One side of a bench cabinet is closed by a removable panel with a window, taken off for service by one person.

Datum: middle of the cabinet's depth, y to the rear; heights from the bench.
- It lies on a steel frame, inside a border opening of 649 x 756 mm with 8 mm corners, centred at z 414.
- Frame threads M3 at y ±318, z 77 and 751, and at y 0, z 42.5 and 785.5, each up to 0.5 mm out.
- Two magnets in the frame at y ±150, z 785.5 should hold the panel once its screws are out.
- A clear pane, 348 x 466 x 4 mm, is taped behind it, centred at y -97, z 399.
- A cam lock at y 98, z 426: 16 mm barrel with 13.5 mm flats.
- Mains wiring lies behind its rear part, so the panel is earthed: the lead's lug goes on an M4 x 8 weld stud on the inner face, at y 250, z 110.
- Indoor air, some corrosive vapour.
- 60 a year.

The magnets decide the material: the panel must be steel. A flat 1.2 mm DC01 sheet is enough, since the frame backs its edges and the taped pane stiffens its middle. It is laser-cut in one pass, needs no bending, and is powder coated. The earth stud is welded on and masked before that, because the coating would insulate the panel from the frame and the lug from the panel.

The outline is 646 x 753 mm with 6.5 mm corners, which leaves an even 1.5 mm gap to the border. Six 4 mm holes for the M3 screws take up the frame's half millimetre. The holes come within 3 mm of the edge, which is acceptable because they only hold the panel against the frame.

The window is 334 x 452 mm, so the pane laps it by 7 mm all round, enough for a 6 mm tape. Its corners have a 20 mm radius.

The lock hole is 16.2 mm with flats 13.7 mm apart, so the barrel cannot turn with the key.

CAD program (build123d, mm):

```python
"""Right panel, drawn flat: x runs to the rear from the middle of the cabinet's depth, y up from the bench, and the inner face lies on z = 0. The earth stud is not drawn."""

from build123d import *

SIDES = (-1, 1)
FLOATING = {3: 4, 4: 7, 5: 9}  # holes that take up the welded frame's tolerance, by thread; this panel has only M3
HEIGHT = 820
DEPTH = 705
SKIN = 1.2
BORDER_BOTTOM = 8
BORDER_FACE = 28
OPENING_R = 8
MID_Z = (BORDER_BOTTOM + HEIGHT) / 2
BORDER_H = HEIGHT - BORDER_BOTTOM
PANEL_GAP = 1.5
SIDE_SCREW_Y, SIDE_SCREW_Z, SIDE_SCREW_MID = 318, 337, 371.5  # heights from the middle
SIDE_SCREWS = [(s * SIDE_SCREW_Y, MID_Z + k * SIDE_SCREW_Z) for s in SIDES for k in SIDES] + [(0, MID_Z + k * SIDE_SCREW_MID) for k in SIDES]
WINDOW_Y = -97
WINDOW_Z = 399
WINDOW_W = 334
WINDOW_H = 452
WINDOW_R = 20
LOCK_Y = 98
LOCK_Z = 426
LOCK_D = 16
LOCK_FLAT = 13.5
AIR_Y, AIR_Z, AIR_PLATE_W, AIR_PLATE_H, SEAM = 233, 223, 160, 330, 2
air_opening = False

with BuildPart() as panel:
    with BuildSketch():
        with Locations((0, MID_Z)):
            RectangleRounded(DEPTH - 2 * (BORDER_FACE + PANEL_GAP), BORDER_H - 2 * (BORDER_FACE + PANEL_GAP), OPENING_R - PANEL_GAP)
        with Locations((WINDOW_Y, WINDOW_Z)):
            RectangleRounded(WINDOW_W, WINDOW_H, WINDOW_R, mode=Mode.SUBTRACT)
        with Locations(*SIDE_SCREWS):
            Circle(FLOATING[3] / 2, mode=Mode.SUBTRACT)
        if air_opening:
            with Locations((AIR_Y, AIR_Z)):
                RectangleRounded(AIR_PLATE_W + 2 * SEAM, AIR_PLATE_H + 2 * SEAM, 4, mode=Mode.SUBTRACT)
    extrude(amount=SKIN)
    with BuildSketch():
        with Locations((LOCK_Y, LOCK_Z)):
            Circle(LOCK_D / 2 + 0.1)
            Rectangle(2 * LOCK_D, LOCK_FLAT + 0.2, mode=Mode.INTERSECT)
    extrude(amount=SKIN, mode=Mode.SUBTRACT)

result = panel.part
```
